- Seals a 12.7 mm PFA tube into the port of a chemical valve; one at each of two ports, 4,000 a year.
- Datum: end face of the port, x = 0, positive outward.
- Port: cone of 20° a side, 16.2 mm across at x = 0 and narrowing inward to 13.1 mm.
- Behind it: a gripping ring whose flat face stands at x = 3.0. Its 45° nose reaches 0.6 mm further in and tapers from 15.2 to 14.0 mm across.
- Around it: the nut's bore, 18.2 mm.
- The nut pushes both rings 1 mm inward to make the joint.
- Before that, the tube must go in by hand.
- 8.6 bar of acid or ultrapure water; no metal or rubber in contact.

This ring has to be loose enough for a hand and then tight against 8.6 bar, so a cone does the closing. Its outside matches the port's 20°, and 1 mm of nut travel closes it by as much as 1 x tan 20° = 0.36 mm a side.

The lip at the nose is 0.9 mm thick, thin enough to yield onto the tube. Its free bore is 12.65 mm, a light 0.05 mm grip on the tube, and it opens to 12.8 mm toward the back. A 45° countersink there receives the gripping ring's nose.

The outside diameter is 17 mm, which clears the nut's bore by 0.6 mm a side.

It is moulded in PFA, as the fluid demands. The mould parts at the back face, so that no parting line crosses cone or bore, the two faces that seal.

The part in FreeCAD (millimetres):

```python
"""Front ferrule. Drawn free; the nut's pull-up wedges it between tube and cone.

The brief's x axis is z here, and the port's end face, its x = 0, lies at z = END_X = 31.
"""

from math import radians, tan

import FreeCAD as App
import Part
from FreeCAD import Vector

END_X = 31
MOUTH_D = 16.2
MOUTH_ANGLE = 20
FERRULE_D = 17
FERRULE_BORE = 12.8
FERRULE_X = 34
FERRULE_LIP = 12.65


def turned(*points):
    """A round piece from its half section, given as (radius, place along the axis)."""
    outline = [Vector(r, 0, z) for r, z in points]
    section = Part.Face(Part.makePolygon(outline + outline[:1]))
    return section.revolve(Vector(0, 0, 0), Vector(0, 0, 1), 360)


def mouth_x(d):
    """Where the cone in a port has this diameter."""
    return END_X - (MOUTH_D - d) / 2 / tan(radians(MOUTH_ANGLE))


r, nose = FERRULE_BORE / 2, FERRULE_BORE + 1.6

result = turned(
    (FERRULE_LIP / 2, mouth_x(nose)),
    (nose / 2, mouth_x(nose)),
    (FERRULE_D / 2, mouth_x(FERRULE_D)),
    (FERRULE_D / 2, FERRULE_X),
    (r + 1.2, FERRULE_X),
    (r, FERRULE_X - 1.2),
)
Part.show(result)
```
